- A desktop robot arm keeps its gripper level with parallelogram linkages. This rod is the long side of one; two a machine, 400 a year.
- It joins two parallel 4 mm pins exactly 140 mm apart. Datum: the first pin, x toward the second, z away from the lugs.
- Each pin carries a flanged ball bearing, 4 x 13 x 5 with a 15 x 1 flange. The lug's boss touches the inner ring on one side, a 9 mm washer and the screw head on the other.
- It must turn freely through more than 100 degrees at either end.
- In the worst position an M6 nut, 11.5 mm over its corners, lies in the rod's plane at x = 119, 14.6 mm to the -y side of the pins' line. At the other end of the swing the end of a second M6 nut, 9.4 mm across, stands 0.7 mm into that plane at x = 23, 10.8 mm to the same side. At the other place where this rod is used, a screw head 10 mm across comes to x = 29, 12.8 mm to the same side.
- Load: about 7 N, push or pull, if its twin on the other side carries nothing.

What counts is the 140 mm between the bearings, because any difference from the other links tilts the gripper. Both seats are reamed to 12.93 mm after printing.

The rod is 6 mm thick. The flange's seat is 2 mm deep, so the bearing's far end comes flush with the face toward the lug and the flange ends 1 mm below the other. The octagonal eyes are 19.6 mm across, which leaves about 2 mm round the flange.

A straight bar, 10 mm wide, would pass the first nut by 3.8 mm, the second by 1.1 mm and the screw head by 2.8 mm. This one bends 11.3 mm away from them at x = 114, and the gaps grow to more than 9 mm, 3 mm and 5 mm. The price is small: 7 N x 11.3 mm on the bevelled 10 x 6 section is about 1 MPa.

PLA, printed flat with its bevelled edges up, so the layers follow the pull.

CAD program (build123d, mm):

```python
"""Left rod."""

import math
from build123d import *

LINK = 140                    # upper arm, forearm and all five rods
SEAT_D = 12.93                # reamed press seat for F686 and F624 bearings
FLANGE_ROOM = 15.3
LEAD_IN = 0.4
BEARING_W = 5
FLANGE_T = 1
ROD_T = 6
EYE_R = 9.8                   # to the flats of an octagonal eye
ROD_W, ROD_BEVEL, ROD_KINK = 10, 2.4, (114, 11.3)


def polar(r, angle, start=(0, 0)):
    return start[0] + r * math.cos(math.radians(angle)), start[1] + r * math.sin(math.radians(angle))


def prism(points, low, high, plane=Plane.XY, mode=Mode.ADD):
    """A polygon on a plane, from low to high along the plane's normal."""
    outline = Face(Wire.make_polygon([(*p, low) for p in points]))
    return extrude(plane * outline, amount=high - low, dir=plane.z_dir, mode=mode)


def turned(points, at=Location(), mode=Mode.ADD):
    """A profile of radii and heights, revolved about the frame's z."""
    solid = Solid.revolve(Face(Wire.make_polygon([(r, 0, z) for r, z in points])), 360, Axis.Z)
    add(solid.moved(at), mode=mode)


def bearing_seat(at, sunk=FLANGE_T):
    """The seat of a flanged bearing whose flange stops on a shoulder this far below the face."""
    mouth = [(FLANGE_ROOM / 2, 0), (FLANGE_ROOM / 2, -sunk)] if sunk else []
    end = -sunk - BEARING_W
    turned([(0, 0), *mouth, (SEAT_D / 2 + LEAD_IN, -sunk), (SEAT_D / 2, -sunk - LEAD_IN), (SEAT_D / 2, end), (0, end)], at, Mode.SUBTRACT)


def octagon(flats, centre=(0, 0), angle=0):
    """Corners of an octagon with a flat toward the angle."""
    return [polar(flats / math.cos(math.pi / 8), angle + 22.5 + 45 * k, centre) for k in range(8)]


def bevelled(points, low, high, bevel):
    """A prism along z with its top edges chamfered."""
    with BuildPart() as slab:
        prism(points, low, high)
        chamfer(slab.faces().sort_by(Axis.Z)[-1].edges(), bevel)
    return slab.part


kink = ROD_KINK
thickness = ROD_T
sunk = FLANGE_T + 1

first, second = math.degrees(math.atan2(kink[1], kink[0])), math.degrees(math.atan2(-kink[1], LINK - kink[0]))
mitre = ROD_W / 2 / math.cos(math.radians(first - second) / 2)
edge = lambda s: [polar(s * ROD_W / 2, first + 90), *([polar(s * mitre, (first + second) / 2 + 90, kink)] if kink[1] else []), polar(s * ROD_W / 2, second + 90, (LINK, 0))]
with BuildPart() as bar:
    add(bevelled(edge(-1) + edge(1)[::-1], 0, thickness, ROD_BEVEL))
    for x, angle in ((0, first), (LINK, second)):
        add(bevelled(octagon(EYE_R, (x, 0), angle), 0, thickness, 0.6))
        bearing_seat(Pos(x, 0, thickness), sunk)

result = bar.part
```
